Four of these touch the ground under a 450 g drone, on paving, wood and short grass.

- Carrier: a hollow plastic cone whose tip is 8.8 mm across, with its underside 1.9 mm above the ground. On its axis is a 4 mm hole through a floor 1.3 mm thick.
- Inside the cone, ribs leave a free radius of 3.1 mm about the axis; there is room up to 20 mm above the ground.
- Load: 22 N in a hard landing.
- It must grip, leave no marks, and stay in when the foot is dragged sideways.
- Pushed in by hand from below, without glue, and replaceable.
- Sun, dew and 0 to 40 °C.
- 200,000 a year.

Sunlight cracks natural rubber, so it is EPDM, pressed in a mould.

The button is 8 mm across, a little less than the cone's tip, so its whole top bears on the plastic. It fills the 1.9 mm to the ground. The lower edge is rounded and leaves a flat 4.2 mm across. On that flat alone 22 N makes 1.6 MPa; the rubber then squashes and the round edge takes its share.

The neck is 4 mm by 1.3 mm, the size of the hole and its floor, so the pad doesn't rattle. Above it the barb is 5.2 mm across, 0.6 mm a side over the hole. Rubber folds through that, but doesn't come back by itself. The barb stays full for 3.5 mm, then tapers to 2.4 mm at its end, 10.5 mm above the ground, so that it finds the hole under a thumb.

CAD program (CadQuery, mm):

```python
"""Foot pad. A rubber button whose barb is pushed through the tip of the plastic cone."""

import math

import cadquery as cq

FOOT_WALL = 1.3
PAD_D, PAD_H, PAD_NECK, PAD_BARB, PAD_TOP = 8, 1.9, 4, 5.2, 10.5

lip, r = PAD_H + FOOT_WALL, PAD_D / 2
arc_r = PAD_H * 1.05
sagitta = arc_r - math.sqrt(arc_r**2 - PAD_H**2 / 2)
bulge = sagitta / math.sqrt(2)

result = (
    cq.Workplane("XZ")
    .moveTo(r, PAD_H)
    .lineTo(PAD_NECK / 2, PAD_H)
    .lineTo(PAD_NECK / 2, lip)
    .lineTo(PAD_BARB / 2, lip)
    .lineTo(PAD_BARB / 2, lip + 3.5)
    .lineTo(1.2, PAD_TOP)
    .lineTo(0, PAD_TOP)
    .lineTo(0, 0)
    .lineTo(r - PAD_H, 0)
    .threePointArc((r - PAD_H / 2 + bulge, PAD_H / 2 - bulge), (r, PAD_H))
    .close()
    .revolve(360, (0, 0, 0), (0, 1, 0))
)
```
